Behind a slot in a rover's hood stands a folded strip that aims five ultrasonic sensors. Its folds form pockets that are open above and below, where rain from the slot would run into the hood. Close them.

The strip is 5052 aluminium, 1.21 thick and 51 high. Seen from above, its front face runs through these points, in mm from the middle and from the hood's wall inward: (±152, 0), (±125.7, 25), (±82.3, 0), (±73.1, 12.9) and (±24.9, 0). Its metal lies on the inner side of that line. Nuts of 8 mm diameter sit on the strip at ±163. On assembly the strip is bedded against the wall in silicone sealant.

There is no load apart from jolts of 5 g on the part itself. Each rover needs the top and the bottom closed, which makes 80 pieces a year.

A flat plate that follows the zigzag closes a whole edge at once. It is laser-cut from the same 1.21 mm 5052 as the strip, so both sides of the weld melt alike.

The front edge is straight and lies on the hood's wall, where the sealant has to run along it too, since bare metal on metal would let the rain through. The rear edge repeats the strip's line, moved 4 mm inward. Once the strip's own thickness is taken off, this leaves a ledge for the weld: 2.8 mm wide along the flat lengths, but only 1.1 mm beside the steepest fold. The welder has to take care there.

The plate is 312 long and 29 deep at most. Its ends stand 4 mm beyond the outer folds and stop before the nuts. Being flat, one shape serves above and below without being turned over, and because the outline is symmetrical it may lie either face up.

The part in build123d (millimetres):

```python
"""Front band lid."""

import math
from functools import cache
from build123d import *

Z = Vector(0, 0, 1)
THIN = 1.21
SONAR_FACET = 50
FRONT_SLOT_HALF = 152
FRONT_SONARS = [(-104, 30), (-49, 15), (0, 0), (49, -15), (104, -30)]
LID_LAP = 4


def outline(points):
    """A closed outline; a corner (x, y, r) is rounded."""
    with BuildSketch() as flat:
        with BuildLine():
            Polyline(*[p[:2] for p in points], close=True)
        make_face()
        for p in points:
            if len(p) > 2:
                fillet(flat.vertices().sort_by_distance((*p[:2], 0))[0], p[2])
    return flat.sketch


def facets(sonars):
    """Both ends of the facet of each transducer; the end that looks back along the beam touches the wall."""
    ends = []
    for x, angle in sonars:
        dx, dy = (SONAR_FACET / 2 * f(math.radians(angle)) for f in (math.cos, math.sin))
        ends.append((Vector(x - dx, abs(dy) + dy), Vector(x + dx, abs(dy) - dy)))
    return ends


def zigzag(sonars, slot, ends):
    """The corners of a band from end to end; where it lies flat on the wall it has none."""
    corners = [Vector(slot[0], 0), *[p for pair in facets(sonars) for p in pair], Vector(slot[1], 0)]
    depths = [0, *[p.Y for p in corners], 0]
    return [Vector(ends[0], 0), *[p for k, p in enumerate(corners) if sum(depths[k:k + 3]) > 0], Vector(ends[1], 0)]


def lid(sonars, slot):
    """Closes the pockets of a band from above or below."""
    ends = slot[0] - LID_LAP, slot[1] + LID_LAP
    with BuildPart() as cover:
        extrude(outline([(ends[0], 0), *[(p.X, p.Y + LID_LAP) for p in zigzag(sonars, slot, ends)], (ends[1], 0)]), amount=THIN, dir=Z)
    return cover.part


@cache
def make_front_band_lid():
    return lid(FRONT_SONARS, (-FRONT_SLOT_HALF, FRONT_SLOT_HALF))


result = make_front_band_lid()
```
